Takes torque from a gearmotor to a belt pulley near the end of a robot's brush head. Distances in mm from the gearbox's mounting face, outward.

- Gearbox: hollow output, bore 10, from -24 to 2, with a keyway for a 3 × 18 key. It must carry no belt pull.
- Inner bearing: 6900 (bore 10, inner ring 13.8 across), 11 to 17, free to slide in its housing. A dust bore of 14.6 follows from 18 to 30.
- Outer bearing: 6001 (bore 12, inner ring 17.1 across), 257 to 265, fixed in its plate. It must hold the shaft both ways.
- Pulley: bore 12, 269 to 288, for a 4 × 16 key.
- Peak: 7 N m, with a belt pull of 440 N. Speed 300 rpm.
- Outdoors, dusty. 200 a year.

Bright 14 mm bar in 303 needs turning only at its ends, and the long middle stays as drawn. The shaft is 310 mm long.

The inner end is 9.97 mm and slides into both gearbox and bearing. Behind it comes a step of 13 mm, 2 mm long. The bearing's inner ring is 13.8 mm across, so the full 14 mm bar would stand over its edge.

At the outer end the bar's own shoulder stops the 6001 bearing on one side. A retaining ring in an 11.5 mm groove stops it on the other, so this bearing alone locates the shaft. The shoulder's edge is broken by 0.1 mm at most, which leaves a flat face up to 13.8 mm across. A 0.5 mm chamfer, as at the shaft's ends, would leave only 13 mm, and the ring's rounded corner may reach 13.2 mm.

Both bearing seats are 0.03 mm smaller than their bores. Retaining compound fixes the inner rings there, as they would otherwise creep round the shaft under the belt's pull.

The weakest place is the 3 mm keyseat in the gearbox. It leaves about 8.2 mm of round section, and 7 N m makes 65 MPa of shear there, against some 140 at yield. The belt pulls 17.5 mm outside the outer bearing's middle. That is 7.7 N m, or 46 MPa in the 12 mm end.

CAD program (CadQuery, mm):

```python
"""Jackshaft."""

import cadquery as cq

LEAD_IN = 0.5
SHOULDER_EDGE = 0.1  # at most: the outer bearing's ring may be rounded up to 13.2 across, and needs a flat face beyond that
SLIP = 0.03
KEY_DEPTHS = {3: (1.8, 1.4), 4: (2.5, 1.8), 5: (3, 2.3), 6: (3.5, 2.8)}  # DIN 6885 by width: in the shaft, in the hub
BEARINGS = {6000: (10, 26, 8, 15.1), 6001: (12, 28, 8, 17.1), 6202: (15, 35, 11, 21.4), 6004: (20, 42, 12, 27), 6900: (10, 22, 6, 13.8), 6902: (15, 28, 7, 19.2)}  # bore, outside, width, inner ring
CIRCLIPS = {12: (11.5, 1.1, 1, 1.8, 3.3), 20: (19, 1.3, 1.2, 2.6, 4), 42: (44.5, 1.85, 1.75, 4.1, 5.9)}  # DIN 471 and 472 by seat: the groove's diameter and width; the ring's thickness, band and lugs
ARM, ARM_X = 10, 132
EAR_X = 389
BAR_D = 14
MOTOR_SHAFT = 10
JACKSHAFT_X = ARM_X - 22
MOTOR_BOSS_SEAT = 8
OUTPUT_KEY = (3, 18)
JACKSHAFT_KEY = (4, 16)
PULLEY_X = 401
PULLEY_WIDTH = 19


def keyseat(key, diameter, middle):
    """A key with the height of its seat's floor and its place along the shaft."""
    return key, diameter / 2 - KEY_DEPTHS[key[0]][0], middle


BOSS_SHOULDER_X, PULLEY_MIDDLE = ARM_X + ARM + MOTOR_BOSS_SEAT - 1, PULLEY_X + PULLEY_WIDTH / 2
JACKSHAFT_END, JACKSHAFT_CLIP_X = BEARINGS[6001][0], EAR_X + BEARINGS[6001][2]
JACKSHAFT_KEYSEATS = [keyseat(OUTPUT_KEY, MOTOR_SHAFT, OUTPUT_KEY[1] / 2 + 2), keyseat(JACKSHAFT_KEY, JACKSHAFT_END, PULLEY_MIDDLE - JACKSHAFT_X)]


def make_jackshaft():
    """Runs in a bearing at each end, so that the belt's pull stays off the gearbox. z = 0 is the inner end, 22 inside the gearbox's mounting face, and z points outward. Sizes named _X count from the robot's middle plane; that face lies at ARM_X."""
    inner_r, collar_r, bar_r, outer_r = (MOTOR_SHAFT - SLIP) / 2, (BAR_D - 1) / 2, BAR_D / 2, (JACKSHAFT_END - SLIP) / 2
    boss_shoulder = BOSS_SHOULDER_X - JACKSHAFT_X
    shoulder = EAR_X - JACKSHAFT_X
    end = PULLEY_X + PULLEY_WIDTH - JACKSHAFT_X
    shaft = (
        cq.Workplane("XZ")
        .polyline([
            (0, 0),
            (inner_r - LEAD_IN, 0),
            (inner_r, LEAD_IN),
            (inner_r, boss_shoulder),
            (collar_r - LEAD_IN, boss_shoulder),
            (collar_r, boss_shoulder + LEAD_IN),
            (collar_r, boss_shoulder + 2),
            (bar_r, boss_shoulder + 2),
            (bar_r, shoulder - SHOULDER_EDGE),
            (bar_r - SHOULDER_EDGE, shoulder),
            (outer_r, shoulder),
            (outer_r, end - LEAD_IN),
            (outer_r - LEAD_IN, end),
            (0, end),
        ])
        .close()
        .revolve(360, (0, 0), (0, 1))
    )

    # retaining ring's groove, beside the outer bearing's face
    groove, width = CIRCLIPS[JACKSHAFT_END][:2]
    shaft = shaft.cut(
        cq.Workplane("XY", origin=(0, 0, JACKSHAFT_CLIP_X - JACKSHAFT_X))
        .circle((3 * JACKSHAFT_END - 2 * groove) / 2)
        .circle(groove / 2)
        .extrude(width)
    )

    for (width, length), floor, middle in JACKSHAFT_KEYSEATS:
        shaft = shaft.cut(
            cq.Workplane("YZ", origin=(floor, 0, middle))
            .slot2D(length, width, 90)
            .extrude(width)
        )
    return shaft


result = make_jackshaft()
```
